A robot arm's pedestal needs a base that spreads its load onto a workshop floor. Taking the column's axis as datum, a steel column 500 mm outside with a 4 mm wall is welded on top, and four M20 floor studs stand at ±250 mm both ways, with 37 mm washers. When both arm drives brake at their peak with the arm upright, their 3000 Nm and the arm's push of about 3.5 kN, 1.26 m up, tip the column with some 7500 Nm, in any direction. The underside must sit flat after welding, and an arm that is lifted off must return to the same spot. The workshop is dry; 25 are needed a year.

The worst tilt lies along a diagonal, where one stud pulls 7500 / 0.707 = 10.6 kN, 104 mm outside the column. The plate is 377 mm wide at that line. At 18 mm thick it sees 10 600 × 104 / (377 × 18² / 6) = 54 MPa, which is low for S235.

It is laser-cut, 620 mm square, with 50 mm cut off each corner. A 484 mm opening leaves a 4 mm ledge inside the column for the weld and takes out 26 kg, about half the plate.

The blank carries 2 mm extra underneath, faced off once the column is welded on. The four low-head screws that hold it for machining sit in counterbores 4.5 mm below the finished face, so the cutter passes over them. Stud holes are 22 mm. They leave play, so two reamed 12 mm holes take dowels that fix the position.

The part in CadQuery (millimetres):

```python
"""Foot plate."""

import math
import cadquery as cq

CLEAR = {6: 6.6, 20: 22}

FOOT, FOOT_T, FOOT_CORNER, FOOT_OPENING = 620, 18, 50, 484
ANCHORS = [(-250, -250), (250, -250), (250, 250), (-250, 250)]
FOOT_DOWELS = [(200, 280), (-200, -280)]

plate = (
    cq.Workplane("XY")
    .rect(FOOT, FOOT)
    .extrude(FOOT_T)
    .edges("|Z")
    .chamfer(FOOT_CORNER)
    .faces(">Z")
    .workplane(origin=(0, 0, 0))
    .hole(FOOT_OPENING)
    .faces(">Z")
    .workplane(origin=(0, 0, 0))
    .pushPoints(ANCHORS)
    .hole(CLEAR[20])
    .faces(">Z")
    .workplane(origin=(0, 0, 0))
    .pushPoints(FOOT_DOWELS)
    .hole(12)
)

# for the screws that hold a large piece on the machine's table
r, head_r, head_depth = CLEAR[6] / 2, 13 / 2, 4.5
tooling = (
    cq.Workplane("XZ")
    .polyline([
        (0, 0),
        (head_r, 0),
        (head_r, head_depth),
        (r, head_depth + (head_r - r) * math.tan(math.radians(31))),
        (r, FOOT_T),
        (0, FOOT_T),
    ])
    .close()
    .revolve(360, (0, 0), (0, 1))
    .val()
)

result = plate.cut(
    cq.Workplane("XY")
    .polarArray(570 / 2, 0, 360, 4)
    .eachpoint(lambda loc: tooling.moved(loc))
)
```
